Adapter between the forearm tube of a robot arm and the side opening of its first wrist joint. One is needed a year.

- Datum: end face of the wrist's opening.
- Wrist side: socket 64 mm wide, 9 deep, in a collar 70 outside. Six M3 countersunk screws come in radially, 5 mm below the datum, the first at 30°. A rubber lip seals against whatever lies 0.5 mm beyond the datum, at about 73 mm diameter.
- Tube side: the tube's mouth lies 3 mm beyond the datum. It is 75 outside, bored to 70.6 for 21 mm, with a 3 mm pin through its wall at 0°, 16.5 mm from the mouth.
- Leads pass through the middle.
- Load: 50 N m of bending, from the wrist drive and a sudden stop of the elbow together.
- The wrist must come off again; the tube need not.

One joint has to open and the other doesn't, so this turned piece of 6061-T6 is screwed on one side and glued on the other.

The spigot is 63.95 mm across and 8.7 long, 0.3 short of the socket's floor, so the shoulder and not the floor sets the position. With a 50 mm bore its wall is 7 mm, enough thread for the radial M3 screws. Under 50 N m the worst screw is sheared with 4 x 50 / (6 x 0.064) = 520 N.

The shoulder touches the wrist's collar out to 69 mm diameter. Outside that the face steps back by 0.5 mm and runs out to 75, which gives the rubber lip its flat face.

The plug is 70.4 across and 20 long, hollowed to a wall of 2.5 to save weight. Its glue sees 50,000 / (π x 35.2² x 20) = 0.6 MPa. A notch, 3.1 wide and open at the end, slides over the tube's pin and fixes the angle.

The part in build123d (millimetres):

```python
"""Tube end."""

import math
from types import SimpleNamespace as Sizes
from build123d import *

BOARD_T = 1.6
SEAM = 0.5
FIT = 0.05
LARGE = Sizes(
    name="Large", d=118, port_d=112, port_z=62, port=73.85, blend=30, parting=95, slant=24, lid_top=122, lid_slant=10, lid_wall=2.5, lid_r=5,
    socket=100, band=12, collar=109, flat_ring=4.5, radial_at=7, radial_m=4, radial_l=12, radial_n=8, pocket_d=50, pocket_z=72, pocket_x=48,
    frame=25, seat=19, flange_d=110, flange_t=9, flange_pcd=102, gear_m=4, gear_n=12, flange_l=16, body_d=90, body_l=27.5, out_d=76, out_pcd=57, out_l=10,
    shaft_d=35, shaft_bore=29, in_d=42, in_end=52.5, in_pcd=35.5, in_m=3, in_l=8,
    motor_d=85, motor_gap=63, rotor_bore=51, stack=16, overhang=4.5, rim=2.2, shelf=68, room=110,
    cup=42, journal=50, collar_d=60, collar_h=6.6, disc_t=1.5, star_ring=(29.4, 27.3, 25.9), star_pad=4, star_root=5.4, star_r=4.5, tip_r=46, clip_t=2, groove=47, clip_w=5, ring_bore=48, ring_d=60,
    wave_d=60, wave_t=0.7, wave_h=1.4, waves=4, pin_r=48.5, pin_d=6, pin_l=20, pin_head=11, solenoid=(12, 20), posts=(45, 135, 225, 315), post_r=50, post=20, plate_d=108,
    tube=(20, 14), tube_mouth=16, tube_thread=(18, 1), tube_relief=(16.5, 1.6), bearing_od=27, board_bore=19, terminal=3.5, wire=2.4, phase=2, riser=50)
SMALL = Sizes(
    name="Small", d=77, port_d=73, port_z=44.65, port=50, blend=18, parting=78, slant=15, lid_top=100, lid_slant=6, lid_wall=2, lid_r=4,
    socket=64, band=9, collar=70, flat_ring=3, radial_at=5, radial_m=3, radial_l=8, radial_n=6, pocket_d=34, pocket_z=52, pocket_x=31,
    frame=14, seat=17, flange_d=70, flange_t=7, flange_pcd=64, gear_m=3, gear_n=8, flange_l=12, body_d=54, body_l=26, out_d=45, out_pcd=34, out_l=8,
    shaft_d=18, shaft_bore=14, in_d=22, in_end=49.5, in_pcd=17.5, in_m=2, in_l=6,
    motor_d=50, motor_gap=35, rotor_bore=26, stack=8, overhang=4, rim=1.6, shelf=57, room=71,
    cup=21.8, journal=25, collar_d=35, collar_h=5.3, disc_t=1, star_ring=(15.4, 14.6, 13.1), star_pad=7, star_root=3.4, star_r=3, tip_r=27, clip_t=1.2, groove=23.9, clip_w=3, ring_bore=24, ring_d=34,
    wave_d=35, wave_t=0.4, wave_h=1.2, waves=3, pin_r=30, pin_d=4, pin_l=14, pin_head=10, solenoid=(10, 19), posts=(60, 180, 300), post_r=31, post=15, plate_d=69.6,
    tube=(12, 8), tube_mouth=9.8, tube_thread=(11, 0.75), tube_relief=(9.9, 1.3), bearing_od=18, board_bore=10, terminal=2.54, wire=1.9, phase=1.4, riser=31)
OUT_FACE = -2
PLATE_T = 2
RING_H = 3
BRAKE_CLEAR = 0.8
BOARD_POST = 8
LID_POST = 6
PIN_HEAD_H = 3
SPRING_POCKET = 4
SPRING_FITTED = 8
RING_LIFT = 2
TUBE_SLOT = (2, 1.5)
for s in (LARGE, SMALL):
    s.disc = s.shelf + s.collar_h + s.wave_h
    s.plate = s.shelf + s.post
    s.ring = s.plate - 1 - RING_H
    s.board = s.plate + PLATE_T + BOARD_POST
    s.top = s.board + BOARD_T
    s.lid_seat = s.top + LID_POST
    s.pin_top = s.disc - BRAKE_CLEAR
    s.spring = s.pin_top - PIN_HEAD_H - s.pin_l - SPRING_FITTED
    s.pin_bore = s.shelf - s.spring - (SPRING_FITTED - 1) * (s.pin_d > SPRING_POCKET)
    s.out_ring = s.plate + PLATE_T + RING_LIFT
    s.tube_top = s.out_ring + RING_H + TUBE_SLOT[1]
    s.out_sink = s.band + OUT_FACE - (4.6 if s is LARGE else 3)
PLUG_L = 20
BORED_OUT = 0.6
GLUE_GAP = 0.2
PIN_NOTCH = (3.1, 6)
FOREARM_D = 75
FOREARM_BORE = 70
PLUG_BORE = 50
PLUG_COLLAR = 3
DOWN = (Align.CENTER, Align.CENTER, Align.MAX)


def polar(r, angle):
    return r * math.cos(math.radians(angle)), r * math.sin(math.radians(angle))


def circle_of(pcd, count, start=None):
    """Even places on a circle; the first lies half a step from the x axis."""
    return [polar(pcd / 2, (180 / count if start is None else start) + k * 360 / count) for k in range(count)]


def facing(point, way):
    """A place whose z axis points that way."""
    return Plane(point, z_dir=way).location


def outline(points, plane=Plane.XY):
    with BuildSketch(plane) as sketch:
        with BuildLine():
            Polyline(*points, close=True)
        make_face()
    return sketch.sketch


def turned(points):
    """Revolves a profile of (radius, z) about the z axis."""
    revolve(outline(points, Plane.XZ), Axis.Z)


def drill(places, d, depth):
    with Locations(*places):
        Cylinder(d / 2, depth, align=DOWN, mode=Mode.SUBTRACT)


def eased(points, *breaks):
    """A profile with chamfers: each break is (index of the corner, size)."""
    sizes, out = {k % len(points): c for k, c in breaks}, []
    for k, p in enumerate(points):
        near = (points[k - 1], points[(k + 1) % len(points)])
        out += [tuple(a + (b - a) * sizes[k] / math.dist(p, q) for a, b in zip(p, q)) for q in near] if k in sizes else [p]
    return out


def radial(s, d):
    """The screws round a seam, on that diameter, in the frame of its port."""
    return [facing((x, y, -s.radial_at), (x, y, 0)) for x, y in circle_of(d, s.radial_n)]


CABLE_NOTCH = 11
READER_NOTCH = (7, 16)


def plug_d(bore):
    return bore + BORED_OUT - GLUE_GAP


def pin_notch(end):
    """In the rim of a plug that ends at that place."""
    with Locations(end):
        Box(LARGE.d / 2, *PIN_NOTCH, align=(Align.MIN, Align.CENTER, Align.MAX), mode=Mode.SUBTRACT)


def tube_end_profile():
    spigot, shoulder, plug, top = (SMALL.socket - FIT) / 2, SMALL.collar / 2 - 0.5, plug_d(FOREARM_BORE) / 2, PLUG_COLLAR + PLUG_L
    return eased([(PLUG_BORE / 2, 0.3 - SMALL.band), (spigot, 0.3 - SMALL.band), (spigot, 0), (shoulder, 0), (shoulder, SEAM), (FOREARM_D / 2, SEAM), (FOREARM_D / 2, PLUG_COLLAR), (plug, PLUG_COLLAR), (plug, top), (plug - 2.5, top),
                  (plug - 2.5, PLUG_COLLAR), (PLUG_BORE / 2, PLUG_COLLAR)], (1, 0.5), (8, 0.5))


for s in (LARGE, SMALL):
    s.notch_mouth, s.centre_mouth = s.plate_d / 2 - CABLE_NOTCH - 1.2, s.ring_d / 2 + 1
    s.reader_mouth, s.brake_socket = s.plate_d / 2 - READER_NOTCH[0] - 1.2, s.pin_r - s.solenoid[0] / 2 - 6.5

with BuildPart() as end:
    turned(tube_end_profile())
    drill(radial(SMALL, SMALL.socket), SMALL.radial_m, (SMALL.socket - PLUG_BORE) / 2 + 1)
    pin_notch(Pos(0, 0, PLUG_COLLAR + PLUG_L))

result = end.part
```
